A 305 mm sanding disc turns at 1,720 rpm in front of an upright guard plate. This piece covers the disc's rim, over the top and down both sides. Needed: 1,500 a year.

Datum: disc axis, and the plate's face toward the disc.
- The plate is 3 mm thick. Its edge is a half circle of 160 mm radius about the axis, with straight sides down to 71 mm below it.
- The disc's rim runs from 12.5 to 24.5 mm in front of the plate.
- A lower guard fits over the outside of both straight sides. One M6 bolt on each side holds it, 56 mm below the axis and 11 mm in front of the plate; the bolts are tightened from outside, with no access behind.
- Table brackets stand 186 mm to each side of the axis.
- A hand may push on the top with 100 N. Dust and wood chips strike the inside.

The plate's edge already gives the curve, so the simplest cover is a strip that follows it. I take 1.5 mm DC01, laser cut flat with its holes, rolled to the 160 mm radius with two straight legs, welded to the plate and powder coated.

The strip is 29.5 mm wide. It reaches 24.5 mm in front of the plate, over the whole of the disc's 12 mm rim, and stands 2 mm beyond the plate's rear face, which leaves a corner for the weld. A strip 25 mm wide would end at 20 mm and leave the front 4.5 mm of the running rim bare. The radial gap to the disc is 160 - 152.5 = 7.5 mm.

The sheet is too thin for an M6 thread, and nobody can hold a nut inside. Each leg therefore has an 8.7 mm hole for a clinch nut. The bottom stays open, so dust falls out.

The model, in FreeCAD:

```python
"""Guard band. The disc's axis is z; z = 0 is the plate's face toward the disc, and the disc lies at negative z."""

import FreeCAD as App
import Part
from FreeCAD import Vector

THIN = 1.5
THICK = 4
AXIS_H = 75
GUARD_X = -237
GUARD_R = 160
GUARD_BOLT = (-248, -56)  # the lower guard's bolts: place along the disc's axis, on the scale that has the plate's face at GUARD_X, and height from the axis

GUARD_DROP = AXIS_H - THICK
OUTER_R = GUARD_R + THIN

outer_arc = Part.Arc(Vector(-OUTER_R, 0, 5), Vector(0, OUTER_R, 5), Vector(OUTER_R, 0, 5))
inner_arc = Part.Arc(Vector(GUARD_R, 0, 5), Vector(0, GUARD_R, 5), Vector(-GUARD_R, 0, 5))
profile = Part.Wire([
    Part.makeLine(Vector(-OUTER_R, -GUARD_DROP, 5), Vector(-OUTER_R, 0, 5)),
    outer_arc.toShape(),
    Part.makeLine(Vector(OUTER_R, 0, 5), Vector(OUTER_R, -GUARD_DROP, 5)),
    Part.makeLine(Vector(OUTER_R, -GUARD_DROP, 5), Vector(GUARD_R, -GUARD_DROP, 5)),
    Part.makeLine(Vector(GUARD_R, -GUARD_DROP, 5), Vector(GUARD_R, 0, 5)),
    inner_arc.toShape(),
    Part.makeLine(Vector(-GUARD_R, 0, 5), Vector(-GUARD_R, -GUARD_DROP, 5)),
    Part.makeLine(Vector(-GUARD_R, -GUARD_DROP, 5), Vector(-OUTER_R, -GUARD_DROP, 5)),
])
band = Part.Face(profile).extrude(Vector(0, 0, -29.5))  # to the front of the disc's rim, at z = -24.5

bolt_holes = Part.makeCylinder(
    8.7 / 2,  # for clinch nuts M6
    3 * GUARD_R,
    Vector(-1.5 * GUARD_R, GUARD_BOLT[1], GUARD_BOLT[0] - GUARD_X),
    Vector(1, 0, 0),
)

result = band.cut(bolt_holes)
Part.show(result)
```
